This is the upper body of a waterproof camera drone. It closes the hull and receives the exchangeable battery. Datum: the hull's seam plane, on the centreline midway between the rotors; y runs aft, z up, in mm.

- Battery: its sealing ledge sits at z 2.5, with a foam strip 41.2 x 80.4 outside and 37.3 x 76.5 inside, centred at y 7.4, to be squeezed to 1.3. The strip pushes back with 14 N. The pack's lower part hangs to z -4. Two toes hold its rear down: x ±17 to ±20.5, z 4.3 to 5.8, reaching aft to y 50.6.
- Hull bosses for 1.4 mm screws: x ±14.3, y -20.5 and 40, tops at z -6.9.
- Contact block 18.4 x 4.6 at y 41, with 0.5 play all round. Its flange presses a foam frame, 22.8 x 9 outside, against the floor round it from below.
- Lock stems 5.1 x 2 through both flanks at y -32, z 12.5, sliding 3.8 aft. Each lock has a sprung finger just above z 1.2, which needs a hold when shut.
- Display glass 31 x 26.4 x 0.7, and four keys, facing the user. Behind the glass lies a panel 28 x 23.4 x 0.9; behind the keys a silicone keypad, 34.2 x 10.4, seals against the roof's underside.
- Satellite receiver board 32 x 28 at y 75.8, top at z 16.8, screws 26.4 apart.
- Two radio antennas, 16 x 4.5, stuck inside the tail's flanks at x ±20.3, y 63.5, z 13.
- Camera in a gap 34.2 wide in the nose, between two covers, the cheeks. Their seam with this part passes y -80.8, z -0.7, and leans forward 38 degrees from upright.
- 1 m of water; 50,000 a year.

Nose, battery bay and tail are one moulding, because each joint between them would be another seam to seal against 1 m of water. PC-ABS with 1.2 mm walls suits the volume.

The battery's foam needs a flat land at z 1.2, so a shelf runs round the bay. Inside it a well drops to z -4.5, 0.5 mm below the pack. Its floor is closed but for the contacts' window, 19.4 x 5.6 mm, and four screw holes in pockets that reach down to the hull's bosses. Water outside the foam strip leaves through drains in the flanks.

A small hump on each side of the shelf holds the lock shut. The roof falls by 27.5 degrees at the display and 34 degrees at the keys, toward the user. The display lies in a recess on a ledge.

The flanks' windows and grooves face sideways, so the tool needs one slide on each side. The tail's wall is 0.3 mm thicker inside, behind grooves 0.3 mm deep.

Above the pocket for each of the battery's toes a solid block would be 4 mm thick between bay and tail against 1.2 mm elsewhere, so it would sink, hold voids and slow the moulding. Each block is therefore cored from above, under the battery's lid: from y 50.7 to 52.2, x 16.7 to 21.4 on either side, and down to z 7.1, which leaves walls of 1.1 to 1.7 mm. Above z 9.8 the core is open toward the bay, where the bay's slanted wall would otherwise end in a knife edge. Even if the toes took all of the foam's 14 N, 7 N on the wall over each pocket, 1.2 mm thick, 3.9 high and 6.5 long, would bend it with under 4 MPa; PC-ABS stands about 50. Some 0.02 ml of water can stay in each core, outside the foam strip.

The part in FreeCAD (millimetres):

```python
"""Top shell. Nose, battery bay and antenna tail in one moulding.

The program's z = 0 lies 40.5 below the hull's seam plane, the brief's datum; x and y are the brief's.
"""

import math
import FreeCAD as App
import Part
from FreeCAD import Vector

WALL = 1.0
SHELL_WALL = 1.2
GAP = 0.1  # at the seams
DRAFT = 0.02  # lean of faces along a mould's pull, 1.15 degrees
PILOT_D, CLEAR_D, BOSS_D, HEAD_ROOM_D = 1.1, 1.6, 3.2, 3.1  # for the 1.4 thread-forming screws
SEAM_Z, TOP_Z, ROOF_FALL = 40.5, 61.1, 0.006  # where the top shell meets the hull; the roof at its knee, and its fall toward the tail
HALF_W, PLAN_TAPER, FLANK_LEAN = 24, 0.01, 0.06
CREASE_REAR_X, CREASE_X, CROWN, BEVEL = 15.4, 17.9, 0.3, 25  # the roof's creases, its crown and the angle of its bevels
KNEE_Y, KNEE_R, DISPLAY_SLOPE, DISPLAY_RUN = -42, 8, 27.5, 24.6
BROW_R, KEY_SLOPE = 20, 34
NOSE_Y, NOSE_Z, NOSE_SEAM_LEAN = -80.8, 39.8, 0.79  # the seam between the top shell and the cheeks
SKIRT = [(-36, SEAM_Z), (-48, 39.2), (-57, 35.7), (-64.5, 31.5), (-72, 25.8)]  # the nose's lower edge
RECESS = [(17.1, -80.8), (14.8, -78.6), (0, -79.7)]  # the camera's gap in the nose
TAIL_FROM_Y, TAIL_Y, TAIL_R = 53.7, 78.3, 23.2
DISC_Y, DISC_Z, DISC_R = 75.8, 64, 17.7
FLARE = [(0, 0), (0.8, -1.6), (2.1, -3), (4, -4)]  # from the disc's rim down to the roof
GROOVE_DEPTH = 0.3
TAIL_GROOVE_Z, TAIL_GROOVE_PITCH, TAIL_GROOVE_W, TAIL_GROOVES = 41.6, 2.6, 1.4, 8
FLANK_GROOVE_Z, FLANK_GROOVE_PITCH, FLANK_GROOVE_W, FLANK_GROOVES = 42.3, 1.8, 0.9, 4
FLANK_GROOVE_Y = (-25.7, 46.3)
REAR_DRAIN = [(48.3, 41.9), (52.3, 41.9), (51.5, 46.4), (49.4, 46.4)]
FRONT_DRAIN = [(-32, 43), (-28.6, 43), (-29.2, 47.1), (-33.5, 47.1)]
DISPLAY_W, DISPLAY_H, DISPLAY_R, DISPLAY_AT, GLASS_T = 31, 26.4, 3, -12.2, 0.7
PANEL_W = 28
PANEL_H = 23.4
LEDGE = -1.6  # the roof's underside at the keys
KEY_TOP = -1.1
KEY_FOOT = -8.3
KEY_TIP_X = 15.5
KEY_HEEL_X = 12
KEY_MID = (KEY_TOP + KEY_FOOT) / 2
KEYPAD_W = 34.2
KEYPAD_H = 10.4
THIN_BOARD = 0.8
PACK_FRONT_Y, PACK_SEAM_Z, PACK_REAR_Y, PACK_SHOULDER_Z = -37.7, 50, 49.5, 57.9
BAY_HALF_W, BAY_FRONT_Y, BAY_RAKE, SHELF_Z = 22.1, -34.2, 0.19, 41.7
WELL_HALF_W, WELL_Y, WELL_Z, WELL_RAKE = 18.8, (-30.5, 45.8), 36, 0.4
BAY_SCREWS = [(x, y) for x in (-14.3, 14.3) for y in (-20.5, 40)]
BAY_BOSS_Z = 33.6
TOE_X = (17, 20.5)
TOE_CORE_X, TOE_CORE_Y, TOE_CORE_Z = (16.7, 21.4), (50.7, 52.2), 47.6  # the hollow above a toe's pocket, and its floor
EAR_X, EAR_Y, EAR_Z = 23.9, -24.4, 56.3
NOTCH_X = 20.8
STEM_Y, STEM_Z, LOCK_TRAVEL = (-34.6, -29.5), (52, 54), 3.8
NIB_Y, NIB_Z, NIB_W, DETENT = -33.1, 42, 0.4, 0.5  # the finger's nib, and how far a hump on the shelf lifts it
DETENT_ANGLE, DETENT_LEAD_IN = 50, 7  # the hump's flank that holds the lock shut, and the ramp that the nib climbs on its way there
CONTACT_Y = 41
CONTACT_W = 18.4
CONTACT_L = 4.6
CONTACT_PLAY = 0.5
GNSS_Z = 56.5
GNSS_SCREW_X = 13.2
ANTENNA, ANTENNA_AT, ANTENNA_LEAN = (16, 4.5, 0.15), (20.3, 63.5, 53.5), (0.06, 0.12)  # a radio antenna, the middle of its land in the tail, and how that leans inward along y and z


def sin(degrees):
    return math.sin(math.radians(degrees))


def cos(degrees):
    return math.cos(math.radians(degrees))


def tan(degrees):
    return math.tan(math.radians(degrees))


def ruled(*wires):
    return Part.makeLoft(list(wires), True, True)


def across(points, x0=-40, x1=40):
    """A prism along x through (y, z) corners."""
    corners = [Vector(x0, y, z) for y, z in points]
    return Part.Face(Part.makePolygon(corners + corners[:1])).extrude(Vector(x1 - x0, 0, 0))


def slab(x0, x1, y0, y1, z0, z1):
    return Part.makeBox(x1 - x0, y1 - y0, z1 - z0, Vector(x0, y0, z0))


def rounded(corners, r):
    """A closed outline with rounded corners."""
    corners = [Vector(*c) for c in corners]
    if not r:
        return Part.makePolygon(corners + corners[:1])
    bends = []
    for before, corner, after in zip(corners[-1:] + corners, corners, corners[1:] + corners[:1]):
        a, b = (before - corner).normalize(), (after - corner).normalize()
        half = a.getAngle(b) / 2
        reach = r / math.tan(half)
        bends.append((corner + a * reach, corner + (a + b).normalize() * (r / math.sin(half) - r), corner + b * reach))
    edges = []
    for bend, following in zip(bends, bends[1:] + bends[:1]):
        edges += [Part.Arc(*bend).toShape(), Part.makeLine(bend[2], following[0])]
    return Part.Wire(edges)


def frame(x0, x1, y0, y1, z, r):
    return rounded([(x0, y0, z), (x1, y0, z), (x1, y1, z), (x0, y1, z)], r)


def pad(w, l, z0, z1, r=0.0, at=(0, 0), lean=-DRAFT):
    """A block w x l at z0, which grows by lean a side for each millimetre toward z1."""
    (x, y), grow = at, lean * abs(z1 - z0)
    return ruled(*(frame(x - w / 2 - g, x + w / 2 + g, y - l / 2 - g, y + l / 2 + g, z, r and r + g) for z, g in ((z0, 0), (z1, grow))))


def post(start, end, d, lean=-DRAFT):
    """A round boss or core pin, d across at start, which grows by lean a side toward end."""
    start = Vector(*start)
    way = Vector(*end) - start
    if lean:
        return Part.makeCone(d / 2, d / 2 + lean * way.Length, way.Length, start, way)
    return Part.makeCylinder(d / 2, way.Length, start, way)


def shrunk(points, by):
    """The corners of an outline that runs clockwise, moved inward."""
    ways = [(b[0] - a[0], b[1] - a[1]) for a, b in zip(points[-1:] + points, points[1:] + points[:1])]
    return [(p[0] + by * w[1] / math.hypot(*w), p[1] - by * w[0] / math.hypot(*w)) for p, w in zip(points, ways)]


def twin(shape):
    """A feature and its mirror image on the other side."""
    return [shape, shape.mirror(Vector(0, 0, 0), Vector(1, 0, 0))]


def bent(plane, r, angle):
    """Where a plane on the roof comes to lie after a bend toward the nose."""
    centre = plane.multVec(Vector(0, 0, -r))
    turn = App.Rotation(Vector(1, 0, 0), angle) * plane.Rotation
    return App.Placement(centre + turn.multVec(Vector(0, 0, r)), turn)


KNEE = App.Placement(Vector(0, KNEE_Y, TOP_Z), App.Rotation())
DISPLAY = bent(KNEE, KNEE_R, DISPLAY_SLOPE)
BROW = App.Placement(DISPLAY.multVec(Vector(0, -DISPLAY_RUN, 0)), DISPLAY.Rotation)
KEYS = bent(BROW, BROW_R, KEY_SLOPE - DISPLAY_SLOPE)


def flank(y, z):
    """Half the body's width."""
    return HALF_W - PLAN_TAPER * y - FLANK_LEAN * (z - SEAM_Z)


def spline(points, start, end, knots):
    """A cubic spline that passes each point at its knot, with the given derivatives at its ends."""
    steps = [b - a for a, b in zip(knots, knots[1:])]
    chords = [(b - a) * (1 / h) for a, b, h in zip(points, points[1:], steps)]
    slopes = [start, *chords[1:], end]
    for _ in range(60):  # settles to equal curvature on both sides of each knot
        for i in range(1, len(steps)):
            a, b = steps[i - 1], steps[i]
            slopes[i] = ((chords[i - 1] * 3 - slopes[i - 1]) * b + (chords[i] * 3 - slopes[i + 1]) * a) * (0.5 / (a + b))
    poles = [points[0], points[0] + start * (steps[0] / 3)]
    for i in range(1, len(steps)):
        near = points[i] + slopes[i] * (steps[i] / 3)
        far = points[i + 1] - slopes[i + 1] * (steps[i] / 3)
        poles.append(near + (near - far) * (steps[i - 1] / steps[i]))
    poles += [points[-1] - end * (steps[-1] / 3), points[-1]]
    curve = Part.BSplineCurve()
    curve.buildFromPolesMultsKnots(poles, [4] + [1] * (len(knots) - 2) + [4], knots, False, 3)
    return curve.toShape()


def plan(z, front_y, front_w, rear_w, tail_y, tail_r):
    """A level outline of the body: straight sides and a round tail."""
    half = [(rear_w, TAIL_FROM_Y), (0.72 * rear_w + 0.28 * tail_r, (TAIL_FROM_Y + tail_y) / 2), *((tail_r * cos(a), tail_y + tail_r * sin(a)) for a in (8, 35, 62))]
    points = [*half, (0, tail_y + tail_r), *((-x, y) for x, y in half[::-1])]
    tail = spline([Vector(x, y, z) for x, y in points], Vector(-PLAN_TAPER, 1, 0), Vector(-PLAN_TAPER, -1, 0), [0.0, 12.0, 27.0, 37.0, 47.0, 57.0, 67.0, 77.0, 87.0, 102.0, 114.0])
    corners = [Vector(-rear_w, TAIL_FROM_Y, z), Vector(-front_w, front_y, z), Vector(front_w, front_y, z), Vector(rear_w, TAIL_FROM_Y, z)]
    return Part.Wire([tail, *Part.makePolygon(corners).Edges])


def shell_plan(z, inset, front_y=-90):
    up = (z - SEAM_Z) / (DISC_Z - SEAM_Z)
    return plan(z, front_y, flank(front_y, z) - inset, flank(TAIL_FROM_Y, z) - inset, TAIL_Y + (DISC_Y - TAIL_Y) * up, TAIL_R + (DISC_R + 0.7 - TAIL_R) * up - inset)


def roof_section(on, crease, inset):
    """The air above the roof, across the body."""
    edge, sky = 28, 30
    crease -= inset * tan(BEVEL / 2)
    low = -CROWN - inset - (edge - crease) * tan(BEVEL)
    corners = [(crease, 0, -CROWN - inset), (edge, 0, low), (edge, 0, sky), (-edge, 0, sky), (-edge, 0, low), (-crease, 0, -CROWN - inset)]
    points = [on.multVec(Vector(*c)) for c in corners]
    crown = Part.Arc(points[-1], on.multVec(Vector(0, 0, -inset)), points[0]).toShape()
    return Part.Wire([*Part.makePolygon(points).Edges, crown])


def above_roof(inset):
    """All that lies above the roof: level over the battery, then down the display and the keys."""
    def section(on):
        return Part.Face(roof_section(on, CREASE_X, inset))

    rear = App.Placement(Vector(0, 110, TOP_Z - ROOF_FALL * (110 - KNEE_Y)), App.Rotation())
    level = ruled(roof_section(rear, CREASE_REAR_X, inset), roof_section(KNEE, CREASE_X, inset))
    return level.multiFuse([
        section(KNEE).revolve(KNEE.multVec(Vector(0, 0, -KNEE_R)), Vector(1, 0, 0), DISPLAY_SLOPE),
        section(DISPLAY).extrude(DISPLAY.Rotation.multVec(Vector(0, -DISPLAY_RUN, 0))),
        section(BROW).revolve(BROW.multVec(Vector(0, 0, -BROW_R)), Vector(1, 0, 0), KEY_SLOPE - DISPLAY_SLOPE),
        section(KEYS).extrude(KEYS.Rotation.multVec(Vector(0, -45, 0))),
    ])


def turret(inset):
    """The raised antenna disc with its flare."""
    points = [(DISC_R + r - 0.75 * inset, DISC_Z + z - inset * (0.75 if r else 1)) for r, z in FLARE]
    rest = [points[-1], (DISC_R + 12 - inset, DISC_Z - 8.5 - inset), (DISC_R + 12 - inset, 45), (0, 45), (0, DISC_Z - inset), points[0]]
    flare = Part.BSplineCurve()
    flare.interpolate(Points=[Vector(0, DISC_Y + r, z) for r, z in points])
    outline = Part.Wire([flare.toShape(), *Part.makePolygon([Vector(0, DISC_Y + r, z) for r, z in rest]).Edges])
    return Part.Face(outline).revolve(Vector(0, DISC_Y, 0), Vector(0, 0, 1), 360)


def skin(inset=0.0):
    """Nose, battery and tail as one solid, running on below the seam."""
    body = ruled(shell_plan(22 - inset, inset, -90 - inset), shell_plan(66, inset, -90 - inset))
    return body.cut(above_roof(inset).cut(turret(inset)))


def below_seam():
    """All below the top shell's lower edge and ahead of its seam with the cheeks."""
    skirt = Part.BSplineCurve()
    skirt.interpolate(Points=[Vector(-40, y, z) for y, z in SKIRT], InitialTangent=Vector(0, -1, 0), FinalTangent=Vector(0, -0.78, -0.62))
    rest = [SKIRT[-1], (SKIRT[-1][0], 10), (115, 10), (115, SEAM_Z), SKIRT[0]]
    outline = Part.Wire([skirt.toShape(), *Part.makePolygon([Vector(-40, y, z) for y, z in rest]).Edges])
    return Part.Face(outline).extrude(Vector(80, 0, 0)).fuse(nose_side(0, -1))


def nose_side(gap, side):
    """All ahead of (-1) or behind (1) the seam between the top shell and the cheeks."""
    ends = [(NOSE_Y - gap + NOSE_SEAM_LEAN * (NOSE_Z - z), z) for z in (12, 55)]
    return across([*ends, *((NOSE_Y + 45 * side, z) for _, z in ends[::-1])])


def bay_half(y, z):
    return BAY_HALF_W - PLAN_TAPER * y + 0.015 * (z - SHELF_Z)


def bay_front(z):
    return BAY_FRONT_Y - BAY_RAKE * (z - SHELF_Z)


def bay_rear(shift=0.0):
    """The bay's rear wall, from the shelf up: it follows the battery's slanted seam."""
    return [(PACK_REAR_Y - 0.2 + shift, SEAM_Z), (PACK_REAR_Y + shift, PACK_SEAM_Z), (TAIL_FROM_Y + shift, PACK_SHOULDER_Z), (TAIL_FROM_Y + 0.2 + shift, TOP_Z + 1.5)]


def bay_block(wall):
    """The bay with a bulkhead at each end."""
    return across([(bay_front(SEAM_Z) - wall, SEAM_Z), *bay_rear(1.1 * wall), (bay_front(TOP_Z + 1.5) - 1.3 - wall, TOP_Z + 1.5)])


def bay_room():
    """The room for the battery above the shelf."""
    def level(z):
        return rounded([(side * bay_half(y, z), y, z) for side, y in ((-1, bay_front(z)), (1, bay_front(z)), (1, 58), (-1, 58))], 0)

    return ruled(level(SHELF_Z), level(TOP_Z + 1)).common(across([(-45, SEAM_Z), *bay_rear(), (-45, TOP_Z + 1.5)]))


def well(inset, z0, z1):
    """The dry well under the battery's gasket."""
    def level(z):
        w = WELL_HALF_W - inset - 0.04 * (SHELF_Z - z)
        return frame(-w, w, WELL_Y[0] + 1.08 * inset + WELL_RAKE * (SHELF_Z - z), WELL_Y[1] - inset - 0.04 * (SHELF_Z - z), z, 3 - inset)

    return ruled(level(z0), level(z1))


def lid_zone(gap):
    """What the battery's lid takes of the body's skin."""
    rear = [(y - gap, max(z, PACK_SEAM_Z + gap)) for y, z in bay_rear()[1:]]
    return across([(PACK_FRONT_Y + gap - 0.1, TOP_Z + 1.5), (PACK_FRONT_Y + gap + 0.1, EAR_Z + gap), (EAR_Y + gap - 0.7, EAR_Z + gap), (EAR_Y + gap + 0.2, PACK_SEAM_Z + gap), *rear])


def key_outline(grow, n):
    """The window of all four keys."""
    tip, heel = KEY_TIP_X + 1.6 * grow, KEY_HEEL_X + 0.6 * grow
    top, foot, knee = KEY_TOP + grow, KEY_FOOT - grow, (KEY_TIP_X - 0.9 + grow, KEY_MID - 0.8)
    right = [Vector(tip, top, n), Vector(*knee, n), Vector(heel, foot + 0.5, n)]
    left = [Vector(-p.x, p.y, p.z) for p in right[::-1]]
    return Part.Wire([Part.makeLine(left[-1], right[0]), Part.Arc(*right).toShape(),
                      Part.Arc(right[-1], Vector(0, foot, n), left[0]).toShape(), Part.Arc(*left).toShape()])


def key_window(grow, n0, n1):
    return Part.Face(key_outline(grow, n0)).extrude(Vector(0, 0, n1 - n0))


def plumb(on, w, h, at, n, r, height):
    """A rounded rectangle on a slanted plane, drawn straight up or down, as a mould's steel leaves it."""
    outline = frame(-w / 2, w / 2, at - h / 2, at + h / 2, n, r).transformed(on.toMatrix())
    return Part.Face(outline).extrude(Vector(0, 0, height))


def flank_windows():
    """The drains, the pockets for the battery's toes and the sliders' slots, on the +x side."""
    def outline(points, x, grow):
        return rounded([(x, y, z) for y, z in shrunk(points, grow)], 0.5)

    drains = [ruled(outline(points, x0, 0), outline(points, 27, 0.02 * (27 - x0))) for points, x0 in ((REAR_DRAIN, TOE_X[0] - 0.6), (FRONT_DRAIN, BAY_HALF_W))]
    return [*drains, slab(NOTCH_X, 27, STEM_Y[0], STEM_Y[1] + LOCK_TRAVEL, STEM_Z[0] - GAP, STEM_Z[1] + GAP)]


def toe_core():
    """Hollows the block above the +x toe's pocket from above; over its rim it opens toward the bay, which leaves no knife edge."""
    (x0, x1), (y0, y1), rim = TOE_CORE_X, TOE_CORE_Y, PACK_SEAM_Z + 0.3
    profile = [(y0, TOE_CORE_Z - 1), (y1, TOE_CORE_Z - 1), (y1 + 0.1, PACK_SHOULDER_Z + 1), (PACK_REAR_Y - 0.5, PACK_SHOULDER_Z + 1), (PACK_REAR_Y - 0.5, rim), (y0 - 0.05, rim)]
    return pad(x1 - x0, 6, TOE_CORE_Z, PACK_SHOULDER_Z, 0, ((x0 + x1) / 2, (y0 + y1) / 2), 0.012).common(across(profile))


def grooves():
    """The grip grooves round the tail and along the flanks."""
    cuts = []
    for k in range(TAIL_GROOVES):
        z = TAIL_GROOVE_Z + k * TAIL_GROOVE_PITCH
        start = TAIL_FROM_Y + 0.6 + 13 * max(k - 5.4, 0)
        cuts.append(slab(-30, 30, start, 110, z, z + TAIL_GROOVE_W).cut(ruled(shell_plan(z - 1, GROOVE_DEPTH), shell_plan(z + 3, GROOVE_DEPTH))))
    for k in range(FLANK_GROOVES):
        z = FLANK_GROOVE_Z + k * FLANK_GROOVE_PITCH
        y0, y1 = FLANK_GROOVE_Y[0], FLANK_GROOVE_Y[1] + 0.5 * k
        outline = rounded([(flank(y0, z) - GROOVE_DEPTH, y0, z), (27, y0, z), (27, y1, z), (flank(y1, z) - GROOVE_DEPTH, y1, z)], 0)
        cuts += twin(Part.Face(outline).extrude(Vector(0, 0, FLANK_GROOVE_W)))
    return cuts


def screw_pockets():
    return [post((x, y, BAY_BOSS_Z + WALL), (x, y, WELL_Z + 1), HEAD_ROOM_D, DRAFT) for x, y in BAY_SCREWS]


def detent_hump():
    """On the shelf, behind the nib of the shut +x lock; the open lock's nib rests on its ramp."""
    def flank_y(z):
        return NIB_Y + NIB_W / 2 + (z - NIB_Z) / tan(DETENT_ANGLE)

    foot, crest = SHELF_Z - 0.1, NIB_Z + DETENT
    return across([(flank_y(foot), foot), (flank_y(crest), crest), (flank_y(crest) + (crest - foot) / tan(DETENT_LEAD_IN), foot)], NOTCH_X + 0.3, BAY_HALF_W + 0.8)


def antenna_land():
    """High on the inside of the tail's +x flank, which stays above the water when the aircraft floats."""
    taper, lean = ANTENNA_LEAN
    x_dir, z_dir = Vector(taper, -1, 0), Vector(-1, -taper, -lean)
    place = App.Placement(Vector(*ANTENNA_AT), App.Rotation(x_dir, z_dir.cross(x_dir), z_dir, "ZXY"))
    x, y = ANTENNA[0] / 2 + 0.5, ANTENNA[1] / 2 + 0.5
    corners = [place.multVec(Vector(*c)) for c in ((-x, -y, -3), (x, -y, -3), (x, 10, -3), (-x, 10, -3))]
    return Part.Face(Part.makePolygon(corners + corners[:1])).extrude(place.Rotation.multVec(Vector(0, 0, 3)))


room = skin(SHELL_WALL)
room = room.cut(slab(-30, 30, PACK_REAR_Y, 110, SEAM_Z - 1, 70).cut(ruled(*(shell_plan(z, SHELL_WALL + GROOVE_DEPTH) for z in (SEAM_Z - 2, 71)))))  # thicker behind the tail's grooves
room = room.cut(bay_block(SHELL_WALL))  # the bay and its bulkheads
room = room.cut(twin(pad(14, 4.6, SEAM_Z, PACK_SHOULDER_Z, 0, (TOE_X[0] + 5.5, 51.1), 0.012)))  # round the toes' pockets
room = room.cut(twin(antenna_land()))  # the antennas' flat lands, which run up into the roof
ledge = slab(-17.2, 17.2, -DISPLAY_RUN - 3, 2.2, -GLASS_T - SHELL_WALL, 0).transformed(DISPLAY.toMatrix())
room = room.cut(ledge.common(plumb(DISPLAY, 34, DISPLAY_H + 2.6, DISPLAY_AT - 0.2, LEDGE - 1, 2, 6)))  # the display's ledge
room = room.cut(plumb(KEYS, KEYPAD_W + 2.2, KEYPAD_H + 1.2, KEY_MID + 0.6, LEDGE, 0.5, 3))  # the keypad's seat

shell = skin().cut(room)
shell = shell.cut(below_seam())
shell = shell.fuse(well(-SHELL_WALL, WELL_Z - SHELL_WALL, SEAM_Z + 0.5))
shell = shell.fuse([post((x, y, BAY_BOSS_Z), (x, y, WELL_Z - 0.5), HEAD_ROOM_D + 1.9, DRAFT) for x, y in BAY_SCREWS])
shell = shell.fuse(twin(slab(23, EAR_X, PACK_FRONT_Y + 0.6, EAR_Y - 0.1, PACK_SEAM_Z + 0.3, EAR_Z - 0.1)))  # the sliders' tracks
shell = shell.cut(lid_zone(0))
shell = shell.cut(bay_room())
shell = shell.fuse(twin(detent_hump()))
shell = shell.cut(well(0, WELL_Z, SHELF_Z + 0.5))
shell = shell.cut(screw_pockets())
shell = shell.cut([post((x, y, BAY_BOSS_Z - 1), (x, y, WELL_Z), CLEAR_D, 0) for x, y in BAY_SCREWS])
shell = shell.cut(pad(CONTACT_W + 2 * CONTACT_PLAY, CONTACT_L + 2 * CONTACT_PLAY, WELL_Z - 2, WELL_Z + 1, 1, (0, CONTACT_Y), 0))
shell = shell.cut([cut for side in flank_windows() for cut in twin(side)])
shell = shell.cut(twin(toe_core()))
shell = shell.cut(grooves())
shell = shell.cut(plumb(DISPLAY, DISPLAY_W + 0.2, DISPLAY_H + 0.45, DISPLAY_AT + 0.15, -GLASS_T, DISPLAY_R, 3))
shell = shell.cut(plumb(DISPLAY, PANEL_W + 0.4, PANEL_H + 0.9, DISPLAY_AT - 0.45, LEDGE - 0.5, 1.5, 2.5))
shell = shell.cut(key_window(0.15, LEDGE - 0.5, 1).transformed(KEYS.toMatrix()))

# the camera's gap
(x0, y0), (x1, y1), middle = RECESS
corners = [(x1, y1), (x0, y0), (x0, y0 - 8), (-x0, y0 - 8), (-x0, y0), (-x1, y1)]
sides = Part.makePolygon([Vector(x, y, 30) for x, y in corners]).Edges
back = Part.Arc(Vector(-x1, y1, 30), Vector(*middle, 30), Vector(x1, y1, 30)).toShape()
shell = shell.cut(Part.Face(Part.Wire([*sides, back])).extrude(Vector(0, 0, 20)))

shell = shell.fuse(twin(post((GNSS_SCREW_X, DISC_Y, GNSS_Z + THIN_BOARD), (GNSS_SCREW_X, DISC_Y, DISC_Z - 0.5), BOSS_D - 0.3, DRAFT)))
shell = shell.cut(twin(post((GNSS_SCREW_X, DISC_Y, GNSS_Z), (GNSS_SCREW_X, DISC_Y, GNSS_Z + 5.5), PILOT_D, 0)))

result = shell.removeSplitter()
Part.show(result)
```
